This cover closes the fixed base of a tabletop robot arm in a lab. A turret turns in its top. Five a year, with no money for tooling.

Heights are from the base plate's top, positions from the turning axis, +x forward.
- Plate: 240 mm square, M3 threads at (±48, ±104.5), (±93.5, ±93.5) and (104.5, ±48).
- Fixed parts inside reach 93 mm in x and y up to 16 high, 92.3 mm up to 54 high, and 90 mm up to 120 high. At the back a circuit board reaches x = -115, y = ±52.
- Rear lid: its seat is at x = -122, 136 wide, from 4 to 96 high. Four 2.9 mm tapping screws at y = ±60, heights 11 and 89. Plugs and a fuse must be reachable behind it.
- The turret sweeps a radius of 70.1 mm through the top, and is already in place when the cover goes on; its dome is fitted afterwards.
- The turret's dome has a collar 164 mm across, its underside at 157.5, with a recess 151 across and 7 deep. Keep dust out there without touching.

The cover carries no load, so it is mostly a 3 mm shell, and at five a year it is printed in PA12.

The foot is 198 mm square, which leaves about 2 mm beside the parts inside. A 3 mm lip, 220 across, takes the ten screws. Its holes are 3.6 mm, wider than usual for M3, because a print this size shrinks unevenly. The sides lean in by 2 degrees and the top edge is rounded.

At the back a hump 136 mm wide makes room for the board and gives the lid a flat seat. Its sides are 4 mm thick and its roof 6 mm, with 2 mm left at the rounded edges between them. Four bosses, 9 mm across, hold its tapping screws, and a 104 x 72 mm window opens on the plugs.

The top opening is 142 mm across, so the cover drops over the turret, before the dome is on, with 0.9 mm to spare all round. A neck 148 across rises 6.5 mm from a raised ring into the dome's recess. With 1.5 mm beside and above it and 1 mm under the collar, dust has to climb a step, and nothing rubs.

The model, in build123d:

```python
"""Base cover. z = 0 is the bench, 10 mm below the base plate's top, from which the brief takes its heights."""

import math
from typing import NamedTuple
from build123d import *

PLATE_T = 8
PAD_H = 2
PLATE_TOP = PAD_H + PLATE_T
COVER, COVER_R, COVER_TOP, COVER_BLEND, COVER_DRAFT, WALL = 198, 32, 166, 30, 2, 3
LIP, LIP_T, LIP_SCREW_SPREAD = 11, 3, 48
NECK_R, NECK_TOP = 74, 173  # dust lap under the dome's collar
HUMP_X, HUMP_W, HUMP_TOP = -122, 136, 114
LID_W = 136
LID_LOW = 14
LID_HIGH = 106
COLLAR_R = 82
X = Vector(1, 0, 0)
Z = Vector(0, 0, 1)
PITCH = {2: 0.4, 2.5: 0.45, 3: 0.5, 4: 0.7, 5: 0.8, 6: 1, 8: 1.25}
STAND = (Align.CENTER, Align.CENTER, Align.MIN)
CUT = Mode.SUBTRACT


class Holes(NamedTuple):
    """Like holes that open toward out. kind: drill, tap, ream, bore (a bearing's or pilot's seat) or recess."""
    kind: str
    d: float
    out: Vector
    at: list
    depth: float
    blind: bool = False
    sink: float = 0  # countersink or lead-in, across
    head: tuple = (0, 0)  # counterbore, across and deep
    rise: float = 0  # metal that stands above the mouth


def cos(degrees):
    return math.cos(math.radians(degrees))


def tan(degrees):
    return math.tan(math.radians(degrees))


def corners(x, y, z=0):
    return [(i * x, j * y, z) for i in (-1, 1) for j in (-1, 1)]


def pilot_depth(holes):
    """How deep the drill's full diameter goes."""
    return holes.depth + {"tap": 1.6 * PITCH.get(holes.d, 0), "ream": 0.6}.get(holes.kind, 0) * holes.blind


def pilot_d(holes):
    return holes.d - {"tap": PITCH.get(holes.d, 0), "ream": 0.2}.get(holes.kind, 0)


def section(points):
    """A half section in the XZ plane from (radius, z) corners; a third number chamfers that corner."""
    path = []
    for before, (r, z, *edge), after in zip([points[-1], *points], points, [*points[1:], points[0]]):
        here = Vector(r, 0, z)
        path += [here + (Vector(p[0], 0, p[1]) - here).normalized() * edge[0] for p in (before, after)] if edge else [here]
    return Face(Wire.make_polygon(path))


def drill(*patterns):
    """Cuts hole patterns from the part that is being built."""
    for holes in patterns:
        r, (head, sunk), top = holes.d / 2, holes.head, holes.rise
        mouth = [(head / 2, top), (head / 2, -sunk), (r, -sunk)] if head else [(r, top)]
        if holes.sink:
            mouth = [(holes.sink / 2, 0), (r, r - holes.sink / 2)]
        end = [(r, -holes.depth), (0, -holes.depth)]
        if holes.blind and holes.kind in ("tap", "ream", "drill"):
            core, deep = pilot_d(holes) / 2, pilot_depth(holes)
            end = [*dict.fromkeys([(r, -holes.depth), (core, -holes.depth), (core, -deep)]), (0, -deep - core / tan(59))]
        cutter = Solid.revolve(section([(0, top), *mouth, *end]), 360, Axis.Z)
        with Locations(*[Plane(origin=p, z_dir=holes.out).location for p in holes.at]):
            add(cutter, mode=CUT)


def at_z(points, z):
    return [(x, y, z) for x, y, *_ in points]


LIP_MID = (COVER + LIP) / 2
LIP_CORNER = COVER / 2 - COVER_R + (COVER_R + LIP / 2) * cos(45)
LIP_SCREWS = corners(LIP_SCREW_SPREAD, LIP_MID) + corners(LIP_CORNER, LIP_CORNER) + [(LIP_MID, y, 0) for y in (-LIP_SCREW_SPREAD, LIP_SCREW_SPREAD)]


def cover_body(inset):
    """The drafted box with its blended top, inset from the outside."""
    with BuildPart() as box:
        for z in (PLATE_TOP, COVER_TOP - inset):
            narrower = inset + (z - PLATE_TOP) * tan(COVER_DRAFT)
            with BuildSketch(Plane.XY.offset(z)):
                RectangleRounded(COVER - 2 * narrower, COVER - 2 * narrower, COVER_R - inset)
        loft(ruled=True)
        fillet(box.faces().sort_by(Axis.Z)[-1].edges(), COVER_BLEND - inset)
    return box.part


LID_MID = (LID_LOW + LID_HIGH) / 2
LID_SCREWS = [(HUMP_X, y, LID_MID + z) for y, z, _ in corners(LID_W / 2 - 8, (LID_HIGH - LID_LOW) / 2 - 7)]
LIP_HOLES = Holes("drill", 3.6, Z, at_z(LIP_SCREWS, PLATE_TOP + LIP_T), LIP_T)  # ISO 273 coarse for M3, as the printed cover shrinks

with BuildPart() as cover:
    add(cover_body(0))
    with BuildSketch(Plane.XY.offset(PLATE_TOP)):
        RectangleRounded(COVER + 2 * LIP, COVER + 2 * LIP, COVER_R + LIP)
    extrude(amount=LIP_T)
    lip = cover.faces().filter_by(Plane.XY).sort_by(Axis.Z)[1]
    fillet(lip.inner_wires()[0].edges(), 2.5)
    fillet(lip.outer_wire().edges(), 1)
    with BuildSketch(Plane.YZ.offset(HUMP_X)) as hump:
        with Locations((0, PLATE_TOP)):
            Rectangle(HUMP_W, HUMP_TOP - PLATE_TOP, align=(Align.CENTER, Align.MIN))
        fillet(hump.vertices().group_by(Axis.Y)[-1], 12)
    extrude(amount=40)
    fillet(cover.faces().sort_by(Axis.X)[0].edges().filter_by_position(Axis.Z, PLATE_TOP + 1, HUMP_TOP), 3)
    with Locations((0, 0, COVER_TOP - 10)):
        Cylinder(COLLAR_R - 1, 10.5, align=STAND)
        Cylinder(NECK_R, NECK_TOP - COVER_TOP + 10, align=STAND)
    add(cover_body(WALL), mode=CUT)
    with Locations((HUMP_X + WALL, 0, PLATE_TOP)):
        Box(40, HUMP_W - 2 * WALL - 2, HUMP_TOP - PLATE_TOP - WALL - 3, align=(Align.MIN, Align.CENTER, Align.MIN), mode=CUT)
    with Locations(*[Plane.YZ.shift_origin((0, y, z)).offset(x) for x, y, z in LID_SCREWS]):  # bosses
        Cylinder(4.5, 12, align=STAND)
    with BuildSketch(Plane.YZ.offset(HUMP_X)):  # window to the fuse and plugs
        with Locations((0, LID_MID)):
            RectangleRounded(LID_W - 32, LID_HIGH - LID_LOW - 20, 6)
    extrude(amount=WALL, mode=CUT)
    with Locations((0, 0, COVER_TOP)):
        Cylinder(NECK_R - WALL, 20, mode=CUT)
    drill(LIP_HOLES, Holes("recess", 2.3, -X, LID_SCREWS, 10.5))

result = cover.part
```
